- First gear of a toy quadcopter's rotor drive; it runs dry, in household dust. Four per craft, 800,000 a year.
- Sits on a plain steel motor shaft, 1.0 mm across, which stands 5 mm out of the motor's face (the datum). A bearing nose, 3 mm across, stands 0.5 mm out of the same face.
- Drives a nylon wheel: 54 teeth, module 0.4, 20° pressure angle, profile shift −0.50 as moulded, axis 12.8 mm away. Its teeth lie 1.8 to 3.8 mm from the motor's face and may shift 0.4 mm along their axis.
- The wheel grows about 0.06 mm on its radius in room air; the mesh must stay free.
- 38,000 rpm at 1.0 mN m; 1.9 mN m at the motor's current limit on a full charge.

The centre distance leaves 2 × 12.8/0.4 − 54 = 10 teeth. So few would be weak at the root, so I shift the profile outward by 0.35, which thickens them there. The tooth load is small: 1.9 mN m over a 2 mm pitch radius is under 1 N.

Acetal runs well against nylon without grease and hardly swells, so its bore keeps its grip. The bore is 0.95 mm on the 1.0 mm shaft, held to ±0.03, with a small lead-in at the motor's end. From bore to tooth root there is 1.16 mm of material to carry the press fit.

At 3.6 mm long the pinion overlaps the wheel's teeth by 0.8 mm at each end, more than the wheel can shift, and still stays 0.5 mm off the motor's nose. All teeth are formed in one mould half around the bore's pin, so no parting line crosses them and they run true to the shaft.

The part in build123d (millimetres):

```python
"""Pinion. z = 0 is its end away from the motor, 4.6 mm from the motor's face; z runs toward the motor."""

import math
from build123d import *

RIB_DRAFT = 0.6
MODULE = 0.4
PINION_TEETH = 10
SHIFT = 0.35
BACKLASH = 0.1
MOTOR_SHAFT = 1.0
PINION_H = 3.6
PINION_BORE = MOTOR_SHAFT - 0.05
line, arc = Edge.make_line, Edge.make_three_point_arc


def tan(degrees):
    return math.tan(math.radians(degrees))


def sin(degrees):
    return math.sin(math.radians(degrees))


def cos(degrees):
    return math.cos(math.radians(degrees))


def post(x, y, root, tip, d, draft=RIB_DRAFT):
    """An upright boss, or the pin that cores a hole: d across at its tip, wider toward its root."""
    plane, h = Plane((x, y, root), x_dir=(1, 0, 0), z_dir=(0, 0, tip - root)), abs(tip - root)
    return Solid.make_cone(d / 2 + h * tan(draft), d / 2, h, plane) if draft else Solid.make_cylinder(d / 2, h, plane)


def lead_in(z, way, d, size=0.3):
    """The chamfer at the mouth of a bore that runs from z toward way."""
    return Solid.make_cone(d / 2 + size, d / 2 - 0.05, size + 0.05, Plane((0, 0, z), x_dir=(1, 0, 0), z_dir=(0, 0, way)))


def gear_outline(teeth, shift):
    """Involute teeth at 20 degrees, with one tooth on +x."""
    pitch = MODULE * teeth / 2
    base, tip, root = pitch * cos(20), pitch + MODULE * (0.9 + shift), pitch - MODULE * (1.25 - shift)
    involute = lambda r: math.degrees(math.tan(a := math.acos(min(base / r, 1))) - a)
    half = lambda r: math.degrees((MODULE * (math.pi / 2 + 2 * shift * tan(20)) - BACKLASH / 2) / (2 * pitch)) + involute(pitch) - involute(r)
    at = lambda r, angle: Vector(r * cos(angle), r * sin(angle))
    radii, edges = (root, (root + tip) / 2, tip), []
    for k in range(teeth):
        middle, step = 360 * k / teeth, 360 / teeth
        rise, fall = [at(r, middle - half(r)) for r in radii], [at(r, middle + half(r)) for r in radii[::-1]]
        edges += [arc(*rise), line(rise[-1], fall[0]), arc(*fall), line(fall[-1], at(root, middle + step - half(root)))]
    return Face(Wire(edges))


with BuildPart() as pinion:
    extrude(gear_outline(PINION_TEETH, SHIFT), amount=PINION_H)
    add([post(0, 0, 0, PINION_H, PINION_BORE, 0), lead_in(PINION_H, -1, PINION_BORE, 0.2)], mode=Mode.SUBTRACT)

result = pinion.part
```
